- 16,000 a year of a propeller that turns anticlockwise seen from above, for a 42 g craft with four rotors.
- Datum: the tip of the motor's shaft, z up.
- Shaft: 0.8 mm across, plain and round; the motor's nose is at z −3.5.
- Thrust: 0.103 N sustained at about 20,000 rpm; 0.16 N at most. Top speed 24,000 rpm.
- Motor torque: 0.68 mN m rated, 1.4 mN m stalled. The propeller must not slip.
- Room: at blade height nothing stands within 30 mm of the axis. Nothing may project above the shaft's tip.
- Students push it on and pull it off by hand. It hits walls indoors.

Thin twisted blades in this number call for injection moulding, and PA6 is tough enough to survive walls.

At 46 mm across, the sustained thrust draws air through the disc at about 5.1 m/s. The blade is pitched 15° at 12 mm radius and 12° at 18 mm, which leaves about 4° to the airflow at both. It thins from about 1 mm at the root to 0.6 mm near the tip. At top speed a blade of about 0.11 g pulls with 9 N on 3.5 mm² at the root, or 2.6 MPa.

The hub is 3 mm high. Pushed flush with the shaft's tip, it clears the motor by 0.5 mm. A 0.82 mm bore guides it on straight, and only the seat above, 0.73 mm across and 1 mm long, grips. To hold the stall torque it needs 1.4 / 0.4 = 3.5 N of friction. Its grip after repeated refitting is to be tested.

A shallow dish round the tip shows when the hub is flush.

CAD program (build123d, mm):

```python
"""Propeller CCW. The origin is on the axis at the hub's underside, z up; the shaft's tip, the brief's datum, is at z = 3 here."""

import math
from build123d import *

PROP_R = 46 / 2
HUB_D, HUB_H, HUB_EDGE = 3.7, 3, 0.2
DISH_D, DISH_DEEP = 2, 0.2  # round the shaft's tip
HUB_BORE, HUB_SEAT_D, HUB_SEAT_L = 0.82, 0.73, 1  # the bore only guides; the seat above it is 0.07 tight, and takes about 25 N
HUB_SEAT_Z = HUB_H - DISH_DEEP - HUB_SEAT_L
CAMBER = 0.018  # drop of the blade's middle line, per square of the distance across
BLADE_ROWS = (  # radius, height, pitch angle, thickness, half width of the section
    (0.4, 1.5, 28, 1.0, 3.0), (6, 1.5, 21, 0.8, 4.4), (12, 1.6, 15, 0.7, 5.4), (18, 1.8, 12, 0.7, 5.6), (24, 2.1, 9, 0.6, 5.4))
BLADE_PLAN = ((0.6, 1.5), (2.5, 2.2), (6, 3), (12, 3.9), (16, 4.2), (20, 3.7), (22.2, 2.1), (PROP_R, -0.5),
              (22.4, -2.8), (20, -3.8), (16, -4.1), (12, -3.8), (6, -2.9), (2.5, -2.2), (0.6, -1.5))
UP = (Align.CENTER, Align.CENTER, Align.MIN)


def slope(degrees):
    return math.tan(math.radians(degrees))


def blade_line(height, pitch, half, crown=0):
    """Control points of a line across the blade: its middle line, raised by crown at the centre."""
    rise, drop = half * slope(pitch), CAMBER * half**2
    return (-half, height - rise - drop), (0, height + drop + 2 * crown), (half, height + rise - drop)


def blade():
    edge = 0.08
    with BuildPart() as paddle:
        for radius, height, pitch, thick, half in BLADE_ROWS:
            upper = blade_line(height + edge, pitch, half, thick / 2 - edge)
            lower = blade_line(height - edge, pitch, half, edge - thick / 2)
            with BuildSketch(Plane.YZ.offset(radius)):
                with BuildLine():
                    Bezier(*upper)
                    Line(upper[2], lower[2])
                    Bezier(*reversed(lower))
                    Line(lower[0], upper[0])
                make_face()
        loft()
        with BuildSketch():
            with BuildLine():
                Spline(*BLADE_PLAN)
                Line(BLADE_PLAN[-1], BLADE_PLAN[0])
            make_face()
        extrude(amount=2 * HUB_H, both=True, mode=Mode.INTERSECT)
    return paddle.part


turns = 1

paddle = blade()
with BuildPart() as prop:
    Cylinder(HUB_D / 2, HUB_H, align=UP)
    fillet(prop.edges().group_by(Axis.Z)[-1], HUB_EDGE)
    with PolarLocations(0, 2):
        add(paddle)
    with BuildSketch(Plane.XZ):  # lead-in, guide, seat and dish
        floor = HUB_H - DISH_DEEP
        Polygon((0, 0), (HUB_BORE / 2 + HUB_EDGE, 0), (HUB_BORE / 2, 2 * HUB_EDGE), (HUB_BORE / 2, HUB_SEAT_Z - HUB_EDGE), (HUB_SEAT_D / 2, HUB_SEAT_Z),
                (HUB_SEAT_D / 2, floor), (DISH_D / 2 - DISH_DEEP, floor), (DISH_D / 2, HUB_H), (0, HUB_H), align=None)
    revolve(axis=Axis.Z, mode=Mode.SUBTRACT)
    if turns < 0:
        mirror(about=Plane.XZ, mode=Mode.REPLACE)

result = prop.part
```
